We need the air piston of a toy bead gun. x runs rearward along the bore, and heights are from its axis.

- **Cylinder:** brass, 18 mm bore, x 7.5 to 40.5. A rubber buffer stops the piston's face at 11.5.
- **Seal:** O-ring 14 x 2, 40 Shore A, to be squeezed about 10%.
- **Cocking gear:** five teeth of a 16-tooth, module 1 gear, 4.6 mm thick, axis at x 55, 15.5 below. It draws the piston back 21 mm, then lets go.
- **Spring:** 9 mm outside, 0.8 wire, 78 long, 0.295 N/mm, rear end at x 80.6. It should push 4.8 N at rest.
- **Guides:** two ribs 2.3 mm apart, from 7.6 up, under a rail at 8.95, x 43.5 to 76.6.

It fires 2.4 times a second, in silicone grease. 30,000 a year.

Acetal slides on brass, makes good teeth and is light, so the piston lands softly. Head, rack and guide are one moulding.

The head is 17.7 mm across. The ring's groove has a 14.5 mm root, which leaves (18 − 14.5) / 2 = 1.75 mm for a cord that stretching thins to 1.97 mm. That is 11% of squeeze. Two vents in the face let the pressure reach the ring and stop short of the root, on which it seals.

A spring length of 78 − 4.8 / 0.295 = 61.7 mm puts its seat at x 19, deep inside a 12 mm skirt. This keeps the piston short, at 44.5 mm.

The rack's pitch line lies 15.5 − 8 = 7.5 mm below the axis. It has five teeth, 4 mm wide. The second is cut short, because the gear's first tooth passes under it as it comes in.

A 2 mm fin on top runs between the ribs, so the rack can't roll away from the gear.

The model, in CadQuery:

```python
"""Piston. X along the bore, from the bore's axis; the rack lies under the skirt."""

from math import pi, radians, tan
import cadquery as cq

DRAFT = 1.0
BORE_Y = 11
SECTOR_AT = (55, -4.5)
SECTOR_Z = 16
SECTOR_TEETH = 5
CYLINDER_BORE = 18
PISTON_X = 11.5
PISTON_END = 56
PISTON_SEAT = 19
SEAL_X = 14.5
SEAL = (14, 2)
SEAL_ROOT = 14.5
MAIN_SPRING_D = 9
MAIN_WIRE = 0.8


head, groove, line = CYLINDER_BORE / 2 - 0.15, SEAL[1] * 0.65, SECTOR_AT[1] + SECTOR_Z / 2 - BORE_Y
first = SECTOR_AT[0] - 2.4
rack = [(first - pi * k + dx, line + dy) for k in range(SECTOR_TEETH) for tip in [0.4 if k == 1 else 1]  # the second tooth is short: the sector's first passes under it
        for dx, dy in ((1.15, 1.25), (0.69 - 0.36 * tip, -tip), (0.36 * tip - 0.69, -tip), (-1.15, 1.25))]

piston = (
    cq.Workplane("XY")
    .polyline([
        (PISTON_X, 0), (PISTON_X, head - 0.5), (PISTON_X + 0.5, head),
        (SEAL_X - groove, head), (SEAL_X - groove, SEAL_ROOT / 2),
        (SEAL_X + groove, SEAL_ROOT / 2), (SEAL_X + groove, head),
        (PISTON_X + 6, head), (PISTON_X + 6, 6), (PISTON_END, 6), (PISTON_END, 0),
    ])
    .close()
    .revolve(360, (0, 0), (1, 0))
)

# vents let the air at the ring; they stay clear of the groove's root, on which it seals
vent_floor = SEAL_ROOT / 2 + 0.3
vent_depth = CYLINDER_BORE / 2 - vent_floor
vent_length = SEAL_X - PISTON_X + 1
lean = vent_depth * tan(radians(DRAFT))
vent = (
    cq.Workplane("XY", origin=(SEAL_X - vent_length / 2, 0, vent_floor))
    .rect(vent_length, 2)
    .workplane(offset=vent_depth)
    .rect(vent_length + 2 * lean, 2 + 2 * lean)
    .loft(ruled=True)
)
piston = piston.cut(vent).cut(vent.mirror("XY"))

teeth = (
    cq.Workplane("XY")
    .polyline(rack + [(rack[-1][0], -5), (rack[0][0], -5)])
    .close()
    .extrude(2, both=True)
)
fin = (
    cq.Workplane("XY")
    .box(PISTON_END - PISTON_X - 6, head - 0.05 - 5.5, 2, centered=(False, False, True))
    .translate((PISTON_X + 6, 5.5, 0))
)
piston = (
    piston.union(teeth)
    .union(fin)
    .edges("|X")
    .edges(cq.selectors.BoxSelector((PISTON_X + 6, 5.5, -1.5), (PISTON_END, 5.99, 1.5)))
    .fillet(0.5)  # the fin's root
)

bore_r = (MAIN_SPRING_D + 1) / 2
spring_r = MAIN_SPRING_D / 2 - MAIN_WIRE
slope = tan(radians(0.5))
bore = (
    cq.Workplane("XY")
    .polyline([
        (PISTON_END, 0),
        (PISTON_END, bore_r),
        (PISTON_SEAT, bore_r - (PISTON_END - PISTON_SEAT) * slope),
        (PISTON_SEAT, spring_r),
        (PISTON_X + 2, spring_r - (PISTON_SEAT - PISTON_X - 2) * slope),
        (PISTON_X + 2, 0),
    ])
    .close()
    .revolve(360, (0, 0), (1, 0))
)

result = piston.cut(bore)
```
